Needed: the middle shaft of a two-stage spur reducer in a robot's wheel drive, 200 a year. It takes torque from a large gear and passes it on at 4:1.

Axial positions in mm from the case's split:
- Two ball bearings 10 × 26 × 8, from -8 to 0 and from 25 to 33; inner rings 15.1 outside.
- Incoming gear: 85 teeth, module 1, bore 12, from 0 to 9. Its first millimetre is a 14.5 mm boss, which meets only the inner ring of the bearing there. From 1 to 9 it is solid out to a 40 mm circle around the bore. It is never taken off.
- Outgoing gear: 72 teeth, module 1.25, face from 10 to 24, its axis 56.25 mm away.

Torque on this shaft is 2.4 N m steady and 6.5 N m at peak, at 690 rpm, in both directions. It runs in grease inside a closed case.

A 4:1 step into 72 teeth needs 18, and 1.25 × (18 + 72)/2 gives the 56.25 mm centre distance. I cut this pinion into the shaft itself, so the more heavily loaded gear needs no joint. Its teeth run from 9 to 24.5 mm and cover the mating face at both ends.

The incoming gear stays on for life, so it is pressed on a 12.03 mm seat without a key. With 0.03 mm of interference the pressure is about 230 MPa. At a friction of 0.12 the 7.7 mm of contact between the chamfers holds some 48 N m, against the 6.5 needed, and no keyway weakens the shaft.

Both bearings press onto 10.01 mm seats. A 14 mm shoulder keeps the outer one's inner ring off the teeth.

42CrMo4 lets the teeth be hardened after hobbing. The seats are ground last, so they run true after the heat.

The part in CadQuery (millimetres):

```python
"""Lay shaft."""

import math
import cadquery as cq

SLOW = (1.25, 18)
BACKLASH = 0.06
CASE_ROOM = 25
LAY_SHAFT = [(10.01, -8, 0.5), (12.03, 0.5, 9), (SLOW[0] * (SLOW[1] + 2), 9, 24.5), (14, 24.5, CASE_ROOM), (10.01, CASE_ROOM, 33)]


def contour(steps, edge=0.4):
    """Radius and z along the steps of a shaft, with a lead-in at every end."""
    points = []
    for k, (d, low, high) in enumerate(steps):
        lead = []
        for j in (k - 1, k + 1):
            rise = (d - steps[j][0]) / 2 if 0 <= j < len(steps) else d
            lead.append(min(edge, rise / 2, (high - low) / 3) if rise > 0 else 0)
        r = d / 2
        points += [(r - lead[0], low)] * bool(lead[0]) + [(r, low + lead[0]), (r, high - lead[1])] + [(r - lead[1], high)] * bool(lead[1])
    return points


def turned(outside):
    profile = [(0, outside[0][1]), *contour(outside), (0, outside[-1][2])]
    return cq.Workplane("XZ").polyline(profile).close().revolve(360, (0, 0, 0), (0, 1, 0))


def toothed(module, teeth, low, high):
    """Involute spur teeth of 20 degrees, one of them on +x."""
    pitch, alpha = module * teeth / 2, math.radians(20)
    base, root, tip = pitch * math.cos(alpha), pitch - 1.25 * module, pitch + module
    involute = lambda a: math.tan(a) - a
    half = lambda r: (math.pi * module / 2 - BACKLASH) / (2 * pitch) + involute(alpha) - involute(math.acos(min(base / r, 1)))
    at = lambda r, a: (r * math.cos(a), r * math.sin(a))
    step = 2 * math.pi / teeth
    middle = (2 * base + tip) / 3
    outline = cq.Workplane("XY", origin=(0, 0, low)).moveTo(*at(root, half(base) - step))
    for k in range(teeth):
        a = k * step
        outline = (
            outline.lineTo(*at(root, a - half(base)))
            .lineTo(*at(base, a - half(base)))
            .threePointArc(at(middle, a - half(middle)), at(tip, a - half(tip)))
            .lineTo(*at(tip, a + half(tip)))
            .threePointArc(at(middle, a + half(middle)), at(base, a + half(base)))
            .lineTo(*at(root, a + half(base)))
        )
    return outline.close().extrude(high - low)


def tooth_gaps(module, teeth, step):
    """What the hob takes from a step of a blank."""
    d, low, high = step
    ring = cq.Workplane("XY", origin=(0, 0, low)).circle(d / 2 + 1).extrude(high - low)
    return ring.cut(toothed(module, teeth, low, high))


result = turned(LAY_SHAFT).cut(tooth_gaps(SLOW[0], SLOW[1], LAY_SHAFT[2]))
```
